The sleeve screws down through a fixed M22 × 1.5 thread, 9.3 mm long, and presses a spindle onto the work through a spring. Its upper face is the datum.

- The fixed thread's top lies 26.2 mm below the datum when wound up and 10.7 mm below when wound down. There a stop ring of 27.5 mm outside and 22.8 mm bore must halt the sleeve, 5 mm below the datum.
- A 7.96 mm shaft runs through. Its spring, 17 mm outside and 25.5 mm long as fitted, stands on a 16 mm bearing whose top is 30.5 mm down.
- The shaft's 23.8 mm head, 35.5 mm down, can rise 3 mm.
- A hub rests on the datum face. Its sprung pin, 4.85 mm thick at radius 9 mm, reaches 3.5 mm down. Clockwise it must drive until the hub has risen 2 to 3 mm, then slip; backwards it must always drive.

Loads: 850 N, 8 N·m. Oiled, dusty. 8,000 yearly.

Thread, spring seat and clutch all meet in this part, so it is turned from 42CrMo4 with thread, spring pocket and shaft bore in one chucking. The clutch ramp is induction hardened, the bore ground and the whole blackened.

The 17.5 mm pocket clears the spring and ends 5 mm below the face, which gives the fitted length. The sleeve is 32.5 mm long and so leaves the head its 3 mm. A 29 mm flange, 5 mm thick, meets the stop ring. A relief of 19.9 mm under it lets the thread run out.

The pin drops into a 5.2 mm hole, 3.6 mm deep. A 120° countersink, set 8.5° clockwise of the hole, cuts down its leading wall to 1.4 mm below the face. A 3.5 mm pin therefore climbs out once the hub has risen just over 2 mm. The countersink misses the opposite wall, which stays square and drives backwards.

CAD program (CadQuery, mm):

```python
"""Feed sleeve."""

from math import cos, radians, sin, tan
import cadquery as cq

BREAK = 0.5
FEED_D = 22
LEAD_IN = 0.9
APEX_Z = 13.5
HEAD_TOP = 37
SHAFT_BORE = 8
CLUTCH_Z = 86
FLANGE_H = 5
HUB_D = 29
YIELD, SPRING_BORE, SPRING_ROOF, RELIEF_D, RELIEF_L = 3, 17.5, 5, 19.9, 2.5
SLEEVE_L = CLUTCH_Z - APEX_Z - HEAD_TOP - YIELD
DOG_R = 9
CATCH_D, CATCH_DEPTH, RAMP_D, RAMP_TURN = 5.2, 3.6, 7.4, -8.5


def polar(radius, angle):
    return (radius * cos(radians(angle)), radius * sin(radians(angle)), 0)


def turned(corners, origin=(0, 0, 0)):
    """A solid of revolution about z."""
    return cq.Workplane("XZ", origin=origin).polyline(corners).close().revolve(360, (0, 0), (0, 1))


def countersink(d, angle, origin):
    """A cone that points down from z = 0."""
    return turned([(0, 0), (0, -d / 2 / tan(radians(angle / 2))), (d / 2, 0)], origin)


r, flange, relief = FEED_D / 2, HUB_D / 2, -FLANGE_H - RELIEF_L
sleeve = turned([(SPRING_BORE / 2, -SLEEVE_L), (r - LEAD_IN, -SLEEVE_L), (r, LEAD_IN - SLEEVE_L), (r, relief), (RELIEF_D / 2, relief),
                 (RELIEF_D / 2, -FLANGE_H), (flange - BREAK, -FLANGE_H), (flange, BREAK - FLANGE_H), (flange, -BREAK), (flange - BREAK, 0),
                 (SHAFT_BORE / 2, 0), (SHAFT_BORE / 2, -SPRING_ROOF), (SPRING_BORE / 2, -SPRING_ROOF)])
sleeve = sleeve.cut(cq.Workplane("XY", origin=polar(DOG_R, 0)).circle(CATCH_D / 2).extrude(-CATCH_DEPTH))
# the clutch pin climbs out on the clockwise side only
sleeve = sleeve.cut(countersink(RAMP_D, 120, polar(DOG_R, RAMP_TURN)))

result = sleeve
```
